Behind a welding cart hangs a 16 kg wire feeder, spool included, and this part carries it. The feeder is 205 mm deep and 510 mm wide and stands centred 132 mm behind the cart's back face. Its underside is 175 mm above the floor. Its four M6 feet are 62 and 157 mm behind that face, 200 mm either side of the middle. The cart offers a horizontal steel tube, centred and flush with its back face, 740 mm long and 50 mm high, whose mid-height is 37 mm above the feeder's underside. The tube's wall is 2.5 mm and its corners are rounded by 5 mm. The feeder should stay in place while the part's own fixings are tightened. Make 60 a year for an indoor workshop.

An angle does this job with one bend: an upright leg against the tube and a flat leg under the feeder. It is 4 mm S235, laser-cut, folded and powder-coated.

The feeder's weight makes 160 N x 0.132 m = 21 N m at the bend. The upright leg is held only near its ends, so count just 100 mm of the bend at each pair of screws: 200 mm of 4 mm sheet then carries 40 MPa, a sixth of the steel's 235 MPa yield, so no gussets are needed. The flat leg runs 192 mm out, 35 mm past the outer feet; the feeder may overhang beyond that.

Four M6 screws, in rivet nuts set flush in the tube, hold the upright leg at 280 and 330 mm either side of the middle. The feeder ends at 255 mm, so a key reaches them with it in place. They sit 25 mm above the tube's lower edge, but the angle pivots where the rounded corner ends, 20 mm below them, so each pulls about 260 N. The feeder is screwed down from below through 6.6 mm holes.

The part in build123d (millimetres):

```python
"""Feeder shelf."""

from build123d import *

CART_X = 79
CART_L = 1524
CART_END = CART_X + CART_L
DECK_Z = 252
DECK_T = 3
SHELF_T = 4
PAD = (280, 114, 12)
PAD_Z = DECK_Z - DECK_T - PAD[2]
SHELF_Z, SHELF_L, SHELF_END, SHELF_TUBE = 175, 740, 1795, (60, 50)
SHELF_SCREWS = (-330, -280, 280, 330)
FEEDER_X = 1735
FEEDER_FEET = [(x, y) for x in (-70, 25) for y in (-200, 200)]
CLEAR = {2: 2.4, 3: 3.4, 4: 4.5, 5: 5.5, 6: 6.6, 8: 9, 10: 11}
X = Vector(1, 0, 0)
Z = Vector(0, 0, 1)
UP = (Align.CENTER, Align.CENTER, Align.MIN)
CUT = Mode.SUBTRACT


def facing(at, way):
    return Plane(origin=tuple(at), z_dir=tuple(way)).location


def rods(d, spots, way, length, mode=Mode.ADD):
    with Locations(*[facing(spot, way) for spot in spots]):
        Cylinder(d / 2, length, align=UP, mode=mode)


def holes(d, spots, way, depth):
    rods(d, spots, way, depth, CUT)


def folded(points, t, length, plane=Plane.XZ):
    """Sheet bent square or at a slant along points, the metal on their left, inside radius t, centred on plane."""
    ways = [(Vector(b) - Vector(a)).normalized() for a, b in zip(points, points[1:])]
    lefts = [Vector(-w.Y, w.X) for w in ways]
    shifts = [lefts[0], *((a + b) / (1 + a.dot(b)) for a, b in zip(lefts, lefts[1:])), lefts[-1]]
    other = [Vector(p) + s * t for p, s in zip(points, shifts)]
    with BuildSketch(plane, mode=Mode.PRIVATE) as section:
        with BuildLine():
            Polyline(*points, *other[::-1], close=True)
        make_face()
        for k, (a, b) in enumerate(zip(ways, ways[1:]), 1):
            radii = (2 * t, t) if a.cross(b).Z > 0 else (t, 2 * t)
            for corner, r in zip((points[k], other[k]), radii):
                fillet(section.vertices().sort_by_distance(corner)[0], r)
    extrude(section.sketch, amount=length / 2, both=True)


SHELF_SCREW_Z = PAD_Z - SHELF_TUBE[1] / 2

with BuildPart() as shelf:  # from the cart's back and the shelf's top
    folded([(0, PAD_Z - SHELF_Z - 6), (0, -SHELF_T), (SHELF_END - CART_END, -SHELF_T)], SHELF_T, SHELF_L)
    holes(CLEAR[6], [(0, y, SHELF_SCREW_Z - SHELF_Z) for y in SHELF_SCREWS], X, SHELF_T)
    holes(CLEAR[6], [(FEEDER_X - CART_END + x, y, 0) for x, y in FEEDER_FEET], -Z, SHELF_T)

result = shelf.part
```
